- The job: spread the load of one table leg on a concrete floor, and tie the leg down. The table carries an industrial robot.
- Datum: the leg's centre. The leg is a 120 mm square steel tube with 5 mm walls, closed at its top.
- Floor: one M16 anchor per leg, on the side that faces the table's middle. A beam crosses 224 mm above the floor on that side, and the nut has to be tightened beneath it.
- Load: up to 2 kN down or up when the robot stops hard.
- Surroundings: workshop dust and oil mist, with shoes and brooms at floor level.
- Six to a table, 4,800 a year.

A flat plate does this job, so it is laser-cut from 8 mm S235, which welds to the leg. It is 140 mm wide, leaving 10 mm on each side of the tube for a fillet weld.

On the inner side it runs out to 110 mm, with an 18 mm hole for the anchor 86 mm from the leg's centre. That is 26 mm from the tube's face, enough for a washer of 30 and a socket beside the weld. An uplift of 2 kN on this lever bends the plate at the tube with 52 N m, or 35 MPa over 140 by 8 mm.

A 20 mm hole in the middle vents the tube, which would otherwise be sealed while it is welded. The cut edges are tumbled.

CAD program (FreeCAD, mm):

```python
"""Table foot."""

import FreeCAD as App
import Part
from FreeCAD import Vector

PAD = 140
PAD_T = 8

plate = Part.makeBox(PAD + 40, PAD, PAD_T, Vector(-PAD / 2 - 40, -PAD / 2, 0))
plate = plate.makeFillet(6, [e for e in plate.Edges if e.BoundBox.ZLength > PAD_T / 2])

# floor anchor and vent
anchor = Part.makeCylinder(18 / 2, PAD_T + 2, Vector(-PAD / 2 - 16, 0, -1))
vent = Part.makeCylinder(20 / 2, PAD_T + 2, Vector(0, 0, -1))

result = plate.cut([anchor, vent])
Part.show(result)
```
